In an autosampler's injector, this part moves a syringe's plunger up and down by 50 mm. Take the plunger's axis as datum, with the rear positive. A lead screw's knurled nut, 8 mm across and 12 mm long, is fixed in the part at 13 mm to the left and 2 mm to the rear. A fixed 4 mm rod at 9 mm right and 7 mm rear keeps it from turning. The plunger ends in a button 7 mm across and 4 mm thick, which the operator must fix and free by hand from the front. A reflective sensor, facing forward 14.7 mm behind the axis and 5 mm to the left, must see the part at its home. The drive pushes with 12 N and stalls at 20 N. 3,000 a year.

Three bosses and the webs between them make up the part: one for the nut, one for the rod and one for the plunger's button. At 3,000 a year that shape is worth a mould. Acetal slides on the steel rod without grease.

The part is 12 mm high, as long as the nut. The push acts 13.2 mm from the screw, so a stall bends the web with 20 x 13.2 = 264 N mm. On a section 2.6 x 12 mm that is about 4 MPa.

The button enters from below and bears on a 2 mm roof, which takes the push when the syringe empties. An M3 thread from the front takes a thumb screw that grips the button's rim. A thin flag to the rear faces the sensor. The part is black and reflects little, so the flag's end carries a dot of foil.

Moulded bores taper, so the nut's seat is reamed to 7.9 mm for its knurl and the rod's bore to 4.2 mm.

The model, in FreeCAD:

```python
"""Plunger carrier, at its home. The plunger's axis is x = y = 0, with +x to the right and +y to the rear; z = 0 lies 226 mm below the part."""

import math
import FreeCAD as App
import Part
from FreeCAD import Vector

RIB_DRAFT = 0.6
KNURL = 0.1
CARRIAGE_Y = (17.7, 20.5)
PLUNGER_SCREW_AT, PLUNGER_ROD_AT, CARRIER_Z = (-13, 2), (9, 7), (226, 238)
X, Y, Z = Vector(1, 0, 0), Vector(0, 1, 0), Vector(0, 0, 1)


def disc(d, start, end, at=(0, 0), draft=0):
    """A round boss or bore from start up or down to end, narrowing by the draft."""
    r = d / 2
    if not draft:
        return Part.makeCylinder(r, abs(end - start), Vector(*at, min(start, end)))
    r_end = r - abs(end - start) * math.tan(math.radians(draft))
    low_r, high_r = (r, r_end) if end > start else (r_end, r)
    return Part.makeCone(low_r, high_r, abs(end - start), Vector(*at, min(start, end)))


def rib(a, b, w):
    """A rib from a to b, rounded at b and narrowing downwards by the draft."""
    low, high = CARRIER_Z
    length = math.dist(a, b)
    turn = math.degrees(math.atan2(b[1] - a[1], b[0] - a[0]))
    r = w / 2
    r_low = r - (high - low) * math.tan(math.radians(RIB_DRAFT))
    section = Part.makePolygon([
        Vector(0, -r_low, low), Vector(0, r_low, low),
        Vector(0, r, high), Vector(0, -r, high), Vector(0, -r_low, low),
    ])
    web = Part.Face(section).extrude(X * length)
    tip = Part.makeCone(r_low, r, high - low, Vector(0, 0, low), Z, 180)
    tip = tip.rotated(Vector(), Z, -90).translated(X * length)
    return web.fuse(tip).removeSplitter().rotated(Vector(), Z, turn).translated(Vector(*a, 0))


def holes(places, d, start=-1, end=6):
    """Holes on the screws' axes, between two depths under their heads."""
    return [Part.makeCylinder(d / 2, end - start, p + Y * start, Y) for p in places]


PLUNGER_HOME_SCREWS = [Vector(-5, CARRIAGE_Y[0] - 3, 246)]
PLUNGER_ROD_D = 4
BUTTON_D, BUTTON_Z, NUT_D = 7, (229, 233), 8
THUMB_SCREW = [Vector(0, -BUTTON_D / 2 - 10, sum(BUTTON_Z) / 2)]
CARRIER_BORES = ((NUT_D - KNURL, PLUNGER_SCREW_AT), (PLUNGER_ROD_D + 0.2, PLUNGER_ROD_AT))
machined = True

low, high = CARRIER_Z
flag_x = PLUNGER_HOME_SCREWS[0].x - 0.5

# lug for the thumb screw, drafted on all four sides
lug_low = low + 1.5
inset = (high - lug_low) * math.tan(math.radians(RIB_DRAFT))
lug = Part.makeWedge(-3 + inset, lug_low, inset, 0, -3, 3 - inset, high, 10 - inset, 10, 3)
lug = lug.rotated(Vector(), X, 90)

carrier = disc(NUT_D + 5, high, low, PLUNGER_SCREW_AT, RIB_DRAFT).multiFuse([
    disc(PLUNGER_ROD_D + 4.6, high, low, PLUNGER_ROD_AT, RIB_DRAFT),
    rib((0, 0), PLUNGER_ROD_AT, 2.6),
    rib((0, 0), PLUNGER_SCREW_AT, 2.6),
    rib((flag_x, 1), (flag_x, 11), 2.2),  # home flag
    disc(BUTTON_D + 4.4, high, lug_low, draft=RIB_DRAFT),
    lug,
]).removeSplitter()

pockets = [disc(d - 0.2, low - 1, high + 1, at, RIB_DRAFT) for d, at in CARRIER_BORES]
pockets.append(disc(BUTTON_D + 0.1, low - 1, BUTTON_Z[1]))
slot_z = BUTTON_Z[1] + 2
pockets.append(disc(BUTTON_D - 1, high + 1, slot_z))
pockets.append(Part.makeBox(2.4, 8.2, high + 1 - slot_z, Vector(-1.2, -8.2, slot_z)))
pockets += holes(THUMB_SCREW, 2.3, 0, 11)
if machined:
    pockets += [disc(d, low - 1, high + 1, at) for d, at in CARRIER_BORES]
    pockets += holes(THUMB_SCREW, 3, 0, 11)

for pocket in pockets:
    carrier = carrier.cut(pocket)

result = carrier.removeSplitter()
Part.show(result)
```
